Camera gimbals hang below a survey drone from two level tubes, through four of these parts. The user slides them along the tubes to suit the gimbal, then fixes them.

- Tube: 12 mm, ground to h9, thin-walled laminate. Its axis is the datum.
- Gimbal: M3 screws parallel to the tube, 7 mm either side of the axis, at 12 and 24 mm below it. Nuts can't be reached.
- Load: a quarter of a 3.9 kg camera, about 29 N downward in a 3 g landing. The part must not slip or swing round the tube.
- A battery tray begins 23 mm inboard of the axis, so the key comes from outboard.
- Outboard of the front two parts, a damper plate lies 8 to 11 mm above the axis. Its corner crosses their middle line from 26 mm out and ends 1 mm forward of it.
- Along the tube, keep within 12 mm.
- 8,000 a year.

The load is small; what matters is a firm grip that can be moved. I use a flat block of 8 mm aluminium, 22 mm wide and 41 mm high, laser-cut with its slit, then bored and tapped in a jig.

The slit runs upward from the bore, away from the gimbal's holes, so clamping doesn't disturb them. An M2.5 screw crosses it 9 mm above the axis, with its head outboard for the key. At the front two parts the damper plate blocks a straight key, so they take a ball-ended one, slanted 10° toward the front.

The jaws are about 5 mm thick beside the bore and hardly bend. With a loose seat the screw would be spent on closing them before they touched the tube. So the bore is 12.02 mm, which the ground tube allows, with chamfered mouths.

The gimbal's four holes are tapped M3 through the full 8 mm, as no nut can be held. The block reaches 29 mm below the axis, 5 mm past the lower holes.

The model, in build123d:

```python
"""Gimbal block. The tube's axis is z; x points outboard and y up."""

from build123d import *

CLEAR = {2.5: 2.9, 3: 3.4, 4: 4.5}  # clearance holes by thread
SLIT = 1.2  # width of the clamping slit
SEAT_PLAY = 0.1
LEAD_IN = 0.4  # chamfer at the bore's mouths
ROD_D = 12
BLOCK_W = 22
BLOCK_T = 8
BLOCK_UP = 12
BLOCK_DOWN = 29
BLOCK_SCREW_Z = 9
BLOCK_HOLE_X, BLOCK_PILOT = 7, 2
BLOCK_PLAY = 0.02  # the block's jaws are stiff: its seat is bored H7 for the ground h9 tube
BOTH = (1, -1)
BLOCK_HOLES = [(u * BLOCK_HOLE_X, z) for u in BOTH for z in (-12, -24)]
FROM_CORNER = (Align.MIN, Align.MIN)


def rod(d, start, way, length):
    return Solid.make_cylinder(d / 2, length, Plane(start, z_dir=way))


def patch(x0, x1, y0, y1, r=0):
    with BuildSketch() as shape:
        with Locations((x0, y0)):
            Rectangle(x1 - x0, y1 - y0, align=FROM_CORNER)
        if r:
            fillet(shape.vertices(), r)
    return shape.sketch


def figure(points, r=0):
    anticlockwise = sum(a[0] * b[1] - a[1] * b[0] for a, b in zip(points, points[1:] + points[:1])) > 0
    with BuildSketch() as shape:
        Polygon(*(points if anticlockwise else points[::-1]), align=None)
        if r:
            fillet(shape.vertices(), r)
    return shape.sketch


def make_round(profile):
    """A piece of revolution about z, from its (radius, height) corners."""
    with BuildPart() as piece:
        with BuildSketch(Plane.XZ):
            add(figure(profile))
        revolve(axis=Axis.Z)
    return piece.part


def tube_seat(d, thickness, play=SEAT_PLAY):
    """The bored seat for a tube through a flat piece, with a lead-in at each mouth."""
    r, face = (d + play) / 2, thickness / 2
    half = [(0, face), (r + LEAD_IN, face), (r, face - LEAD_IN)]
    return make_round(half + [(x, -z) for x, z in half[::-1]])


def pinch_hole(thread, at, way, reach):
    """A screw's way across a slit: clear toward its head, tapped beyond."""
    return [rod(CLEAR[thread], at, way, reach), rod(thread, at, -Vector(way), reach)]


stock = 0

with BuildPart() as block:
    with BuildSketch():
        add(patch(-BLOCK_W / 2, BLOCK_W / 2, -BLOCK_DOWN, BLOCK_UP, 0.8))
        add(patch(-SLIT / 2, SLIT / 2, 0, BLOCK_W), mode=Mode.SUBTRACT)
        with Locations(*BLOCK_HOLES):
            Circle(1.5, mode=Mode.SUBTRACT)  # M3 for a camera gimbal
    extrude(amount=BLOCK_T / 2, both=True)
    add(tube_seat(ROD_D - stock, BLOCK_T, BLOCK_PLAY), mode=Mode.SUBTRACT)
    add([rod(BLOCK_PILOT, (s * BLOCK_HOLE_X, -BLOCK_DOWN, 0), (0, 1, 0), BLOCK_PILOT) for s in BOTH], mode=Mode.SUBTRACT)
    add(pinch_hole(2.5, (0, BLOCK_SCREW_Z, 0), (1, 0, 0), BLOCK_W), mode=Mode.SUBTRACT)

result = block.part
```
